The forearm of a large robot rolls about its own length on this shaft, and the cables pass through it. Distances run rearward from the joint face with the forearm.

- Forearm at 0: twelve M12 screws on a 204 mm circle, a 170 mm recess 8 deep in the forearm, and one 12 mm pin on the screw circle.
- Lip seal, 4 to 16 mm: runs on a 240 mm diameter.
- Taper roller bearings: 160 bore from 28 to 66, fitted from the rear and needing a stop at 28; 150 bore from 424 to 462, set by a shim.
- Gear wheel at 463: ten M12 screws on a 125 mm circle, two 12 mm pins on that circle, and a 100 mm spigot.
- A fixed cable tube, 70 mm outside, enters from the rear as far as 319 mm.

The forearm bends the shaft with 9.5 kN m at the front bearing; the wheel turns it with up to 5.9 kN m. 200 a year.

Bending peaks at the front bearing and fades to nothing at the rear one, while cables need the middle free. A round iron casting with a cored bore suits this: the flange comes with it, and little metal is left to turn away.

The bore is 124 mm for most of its length. It narrows to 94 mm at the rear, because ten M12 threads on a 125 mm circle need solid iron between bore and bearing seat. The 70 mm tube still passes freely.

Outside, the diameters rise from 150 at the rear to 154 and 160, so the front bearing slides on from behind and stops on a 176 mm shoulder. The rear seat has no shoulder; the wheel presses on that bearing through the shim and sets the preload.

The weakest section lies just behind the front bearing, 154 outside and 124 inside. It sees 8.8 × 10⁶ / 208,000 = 42 MPa of bending and 14 MPa of shear, which ductile iron bears easily.

It is turned from both ends, with a 6 mm spigot for the forearm.

CAD program (FreeCAD, mm):

```python
"""Hollow shaft, along z. The joint face with the forearm is at z = 128, and z falls toward the rear."""

import math
import FreeCAD as App
import Part
from FreeCAD import Vector

PITCH = {3: 0.5, 4: 0.7, 5: 0.8, 6: 1, 8: 1.25, 10: 1.5, 12: 1.75, 16: 2, 20: 2.5, 24: 3}
TAP_DRILL = {3: 2.5, 4: 3.3, 5: 4.2, 6: 5, 8: 6.8, 10: 8.5, 12: 10.2, 16: 14, 20: 17.5, 24: 21}
CLEAR = {3: 3.4, 4: 4.5, 5: 5.5, 6: 6.6, 8: 9, 10: 11, 12: 13.5, 16: 17.5, 24: 25}
SLIP, TIGHT, SNUG, LEAD = 0.06, 0.04, 0.014, 1  # play of spigots, interference of press fits and of bearing rings and keys, lead-in chamfer
FRONT_BEARING, REAR_BEARING = ("32932", 160, 220, 38), ("32930", 150, 210, 38)
SHAFT_X = -335
SHAFT_BORE = 100
SHAFT_FLANGE_X = 100
SHAFT_FLANGE_D = 240
SHAFT_PCD = 204
WHEEL_4_PCD = 125
SEAL_4_X = 112
TUBE_X = 128
SHAFT_PILOT = 170


def polar(r, angle):
    return r * math.cos(math.radians(angle)), r * math.sin(math.radians(angle))


def ring(z, pcd, angles, start=0):
    """A bolt circle: so many holes, evenly spaced, or holes at these angles."""
    angles = [start + 360 * k / angles for k in range(angles)] if isinstance(angles, int) else angles
    return [Vector(*polar(pcd / 2, a), z) for a in angles]


def holes(points, d, depth):
    """Cutters that run up from these points."""
    return [Part.makeCylinder(d / 2, depth, point) for point in points]


def tapped(points, m, depth):
    """Blind threads, drilled three pitches deeper."""
    return holes(points, m, depth) + holes(points, TAP_DRILL[m], depth + 3 * PITCH[m])


def journal(bearing):
    """The diameter that a bearing's inner ring is pressed on (k5; m6 from 150 up)."""
    return bearing[1] + (SNUG if bearing[1] < 150 else TIGHT)


def dowelled(points, d, depth):
    return holes(points, d, depth) + holes(points, d - 0.3, depth + 2)


def corners(profile):
    """A profile's points, with a chamfer wherever a third number gives one."""
    points = []
    for k, (r, z, *size) in enumerate(profile):
        if not size:
            points.append((r, z))
            continue
        for near in (profile[k - 1], profile[(k + 1) % len(profile)]):
            share = size[0] / math.hypot(near[0] - r, near[1] - z)
            points.append((r + (near[0] - r) * share, z + (near[1] - z) * share))
    return points


def spun(profile):
    """Revolves a profile (r, z) about the z axis."""
    points = [Vector(r, 0, z) for r, z in corners(profile)]
    face = Part.Face(Part.makePolygon(points + points[:1]))
    return face.revolve(Vector(0, 0, 0), Vector(0, 0, 1), 360)


SHAFT_PROFILE = [(SHAFT_BORE / 2, SHAFT_X, LEAD), (journal(REAR_BEARING) / 2, SHAFT_X, LEAD), (journal(REAR_BEARING) / 2, SHAFT_X + 50), (FRONT_BEARING[1] / 2 - 3, SHAFT_X + 60),
                 (FRONT_BEARING[1] / 2 - 3, SHAFT_FLANGE_X - 50), (journal(FRONT_BEARING) / 2, SHAFT_FLANGE_X - 44), (journal(FRONT_BEARING) / 2, SHAFT_FLANGE_X), (88, SHAFT_FLANGE_X), (88, SEAL_4_X + 1),
                 (SHAFT_FLANGE_D / 2, SEAL_4_X + 1, LEAD), (SHAFT_FLANGE_D / 2, TUBE_X), ((SHAFT_PILOT - SLIP) / 2, TUBE_X), ((SHAFT_PILOT - SLIP) / 2, TUBE_X + 6, LEAD)]
# The cored bore, from the front back to the machined seat at the rear
SHAFT_CORE = [(62, TUBE_X + 6), (62, SHAFT_X + 70), (SHAFT_BORE / 2 - 3, SHAFT_X + 40), (SHAFT_BORE / 2 - 3, SHAFT_X + 10), (SHAFT_BORE / 2, SHAFT_X + 10)]
SHAFT_HOLES = ring(SEAL_4_X + 1, SHAFT_PCD, 12, 15)
WHEEL_4_HOLES = ring(SHAFT_X, WHEEL_4_PCD, 10)
WHEEL_4_DOWELS = ring(SHAFT_X, WHEEL_4_PCD, (-18, -162))
SHAFT_DOWEL = Vector(SHAFT_PCD / 2, 0, SEAL_4_X)

shaft = spun(SHAFT_PROFILE + SHAFT_CORE)
cutters = tapped(WHEEL_4_HOLES, 12, 26)
cutters += dowelled(WHEEL_4_DOWELS, 12, 15)
cutters += holes([SHAFT_DOWEL], 12, TUBE_X - SEAL_4_X)
cutters += holes(SHAFT_HOLES, CLEAR[12], TUBE_X - SEAL_4_X)

result = shaft.cut(cutters).removeSplitter()
Part.show(result)
```
